- Holds an infrared diode under a drone's side arm and stops its light from leaking anywhere but forward.
- Diode: 3.0 mm diameter, 5.3 mm long, no flange, two legs at 2.54 mm pitch to the rear.
- Holder: two cheeks 3.9 mm apart with barbs below, made to snap round a body of about 4 mm. Measured along the axis from the front stop, the rear stop is at 9.2 mm.
- The diode must stay put in a 1 m drop without glue.
- Two to a drone: 400,000 a year.

A soft, opaque tube does both jobs, and it can be bought by the metre, so I cut black silicone tube to length and need no mould. The 2.5 mm bore stretches over the 3.0 mm diode and grips it without glue. The outside is 4.0 mm, or about 4.3 mm where it is stretched over the diode, so the cheeks squeeze it, and the rubber gives way as it passes the barbs.

A length of 9.0 mm leaves 0.2 mm between the stops. The diode is 5.3 mm long, so it can sit 1 mm back from the front end, where the tube shades its lens from the side, and the last 2.7 mm covers the roots of the legs.

CAD program (CadQuery, mm):

```python
"""Emitter sleeve."""

import cadquery as cq

SLEEVE_D = 4.0
SLEEVE_BORE = 2.5
SLEEVE_L = 9.0
length = SLEEVE_L

result = (
    cq.Workplane("XY")
    .circle(SLEEVE_D / 2)
    .circle(SLEEVE_BORE / 2)
    .extrude(length)
)
```
